- Closes the rear of a 40 mm square servo motor and carries bearing, encoder and power socket.
- Datum: shaft axis, front joint face z = 0; the cover's gasket lies at z = 9.
- Frame: bore 36 mm; spring pin 2 mm at (11, −17.4); corner channels, radius 3.75, about ±(16.26, 16.26).
- Tie screws M2.5, ±(15.8, −15.8), heads seated at z = 6.
- Bearing, 19 mm outside, z 1.3 to 7.3, clamped from the front by a plate with M2 screws at x ±12.8.
- Encoder base: spigot 14.95 × 1.4 mm; M2 screws at radius 11.8, −26.6° and 153.4°.
- Cover screws M3: ±(16, −8). Gasket pegs 2.1 mm: ±(11, −17.4).
- Power socket, from the rear at +y: 14.6 mm wide in front, flaring 2° a side; 1 mm rails from y 11.8 to 16.4. Its nose passes into the frame.
- Earth screw M2: (11.6, 7.5), washer at z = 4.5.
- Bearing loads: 43 N radial, 74 N axial with preload. IP65. 100,000 yearly.

So many seats, pockets and screw points in 9 mm of depth suit a die casting in A380, with 1° of draft outside.

Bearing seat, front spigot and encoder register are turned in one chucking, so the code disc runs true to its sensor. The seat is 5.8 mm deep for a 6 mm bearing. The ring stands 0.2 mm out and the plate clamps it rather than the casting.

Pockets 4.3 mm deep lighten the rear. They leave a hub 22 mm across, with 1.5 mm round the seat, and a 3.2 mm floor that gives the plate's M2 screws 1.6 diameters of thread. A 5.4 mm rib runs along the line of the encoder and cover screws.

The socket's slot tapers with the casting's pull. The spigot is open over 64° there, so that the socket's nose can pass. The cover screw holes are blind.

The model, in CadQuery:

```python
"""Rear bracket.

z runs to the rear from the motor's mounting face, so the front joint face, z = 0 in the brief, lies at z = 41.5 here.
"""

from math import atan2, cos, degrees, radians, sin, tan
import cadquery as cq

SIDE = 40
CORNER_R = 4
BRACKET_Z = 41.5
GASKET_Z = 50.5
GROOVE_AT = 12.5
GROOVE_R = 3.75
GROOVE_EDGE_R = 1.8
BORE_D = 36
REAR_SPIGOT_ID = 32.4
REAR_SPIGOT_H = 2.4
SPIGOT_GAP = 64  # the spigot on the front face is open over so many degrees at the socket
DOWEL_AT = (11, -17.4)
DOWEL_D = 2
TIE_AT = [(15.8, -15.8), (-15.8, 15.8)]
TIE_HOLE_D = 3
TIE_HEAD_D = 5
TIE_SEAT_Z = 47.5
BRACKET_HUB_D, BRACKET_ROOM_D, BRACKET_RIB_W, BRACKET_FACE_Z, BRACKET_WEB_Z, CHEEK_Y = 22, 33.4, 5.4, 43, 46.2, 13
CAST_DRAFT = 1
CORE_DRAFT = 3
LEAD_IN, SLIP, MOULD_PLAY = 0.3, 0.02, 0.1
SEAT_PLAY = 0.01
M2 = 2
M3 = 3
REAR_BEARING, BEARING_NIP = (6, 10.2, 19, 6), 0.2  # it stands so far out of its seat, for the retainer to clamp it
RETAINER_AT = [(12.8, 0), (-12.8, 0)]
REGISTER_D = 15
BLADE_T = 0.4
POWER_Z = 46.5
POWER_W, POWER_TAPER = 14.6, 2  # the socket's width in front, and its flare a side in degrees
POWER_Y, RAIL_W, RAIL_H = 11.8, 1, 4.6
EARTH_AT = (11.6, 7.5)
EARTH_SEAT_D = 5
LOCK_WASHER_T = 0.3
BASE_SCREW_R = 11.8
COVER_SCREW_AT = [(16, -8), (-16, 8)]
COVER_TAP_L = 6.9
COVER_DRILL_D = 2.5
COVER_DRILL_L = 7.7
EARTH_SEAT_Z = POWER_Z - BLADE_T / 2 - LOCK_WASHER_T
REAR_BEARING_Z = BRACKET_FACE_Z - BEARING_NIP
HUB_Z = REAR_BEARING_Z + REAR_BEARING[3]
REAR_SEAT_D = REAR_BEARING[2] + SEAT_PLAY
RIB_ANGLE = degrees(atan2(COVER_SCREW_AT[0][1], COVER_SCREW_AT[0][0]))
GASKET_PEG_AT = [DOWEL_AT, (-DOWEL_AT[0], -DOWEL_AT[1])]


def polar(radius, angle):
    return radius * cos(radians(angle)), radius * sin(radians(angle))


BASE_SCREW_AT = [polar(BASE_SCREW_R, RIB_ANGLE + a) for a in (0, 180)]


def level(z):
    return cq.Workplane("XY", origin=(0, 0, z))


def turned(*corners, angle=360):
    """The half section through corners (diameter, z), revolved about z."""
    section = cq.Workplane("XZ").polyline([(d / 2, z) for d, z in corners]).close()
    return section.revolve(angle, (0, 0, 0), (0, 1, 0))


def body_section():
    """The square section with its two grooved corners."""
    h, g = SIDE / 2, GROOVE_AT
    return (
        cq.Sketch()
        .polygon([(h, -h), (h, g), (g, g), (g, h), (-h, h), (-h, -g), (-g, -g), (-g, -h), (h, -h)])
        .vertices(">>XY[-2] or <<XY[-2]").fillet(GROOVE_R).reset()
        .vertices(">XY or <XY").fillet(GROOVE_EDGE_R).reset()
        .vertices("(>X and <Y) or (<X and >Y)").fillet(CORNER_R).reset()
    )


def spigot():
    """The ring that centres the bracket in the frame's bore."""
    d, tip = BORE_D - SLIP, BRACKET_Z - REAR_SPIGOT_H
    ring = turned((REAR_SPIGOT_ID, BRACKET_Z), (d, BRACKET_Z), (d, tip + LEAD_IN), (d - 2 * LEAD_IN, tip),
                  (REAR_SPIGOT_ID, tip), angle=360 - SPIGOT_GAP)
    return ring.rotate((0, 0, 0), (0, 0, 1), 90 + SPIGOT_GAP / 2)


def socket_slot():
    """The bracket's tapered slot, with two grooves for the power socket's rails."""
    length = GASKET_Z - BRACKET_Z
    grow = length * tan(radians(POWER_TAPER)) + MOULD_PLAY
    low, high = POWER_Y - grow, SIDE / 2 + 1
    slot = (
        level(GASKET_Z)
        .center(0, (low + high) / 2)
        .rect(POWER_W + 2 * grow, high - low)
        .extrude(-length, taper=POWER_TAPER)
    )
    rails = (
        level(GASKET_Z)
        .center(0, POWER_Y + RAIL_H / 2)
        .rect(POWER_W + 2 * (RAIL_W + grow), RAIL_H + 2 * grow)
        .extrude(-length, taper=POWER_TAPER)
    )
    return slot.union(rails)


def bracket_body():
    """The bracket without its spigot, bores and holes."""
    body = level(GASKET_Z).placeSketch(body_section()).extrude(BRACKET_Z - GASKET_Z, taper=CAST_DRAFT)
    # cored out between hub, rib and the socket's cheeks
    room = (
        cq.Sketch()
        .push([cq.Location((0, 0, 0), (0, 0, 1), RIB_ANGLE)])
        .circle(BRACKET_ROOM_D / 2)
        .circle(BRACKET_HUB_D / 2, mode="s")
        .rect(SIDE, BRACKET_RIB_W, mode="s")
        .reset()
        .push([(0, CHEEK_Y + SIDE / 2)])
        .rect(SIDE, SIDE, mode="s")
        .reset()
        .vertices().fillet(1.2).reset()
    )
    core = (
        level(GASKET_Z)
        .placeSketch(room)
        .extrude(BRACKET_WEB_Z - GASKET_Z, taper=CORE_DRAFT)
        .faces("<Z").edges().fillet(0.4)
    )
    return body.cut(core).cut(socket_slot())


seat_d = REAR_SEAT_D
# room for the retainer, bearing seat 19 H7 and encoder register 15 H7
bore = turned((0, BRACKET_Z), (REAR_SPIGOT_ID, BRACKET_Z), (REAR_SPIGOT_ID, BRACKET_FACE_Z), (seat_d + 2 * LEAD_IN, BRACKET_FACE_Z),
              (seat_d, BRACKET_FACE_Z + LEAD_IN), (seat_d, HUB_Z), (REGISTER_D, HUB_Z), (REGISTER_D, GASKET_Z - LEAD_IN),
              (REGISTER_D + 2 * LEAD_IN, GASKET_Z), (0, GASKET_Z))

# the holes start at the gasket face, the workplane of the body
bracket = bracket_body().union(spigot()).cut(bore)
bracket = bracket.pushPoints(TIE_AT).cboreHole(TIE_HOLE_D, TIE_HEAD_D, GASKET_Z - TIE_SEAT_Z)
# a bare spot face for the earth's toothed washer
bracket = bracket.pushPoints([EARTH_AT]).cboreHole(M2, EARTH_SEAT_D, GASKET_Z - EARTH_SEAT_Z)
bracket = bracket.pushPoints(RETAINER_AT + BASE_SCREW_AT).hole(M2)
# the front end of the first takes the spring pin
bracket = bracket.pushPoints(GASKET_PEG_AT).hole(DOWEL_D)
bracket = bracket.pushPoints(COVER_SCREW_AT).hole(M3, COVER_TAP_L)
bracket = bracket.pushPoints(COVER_SCREW_AT).hole(COVER_DRILL_D, COVER_DRILL_L)

result = bracket
```
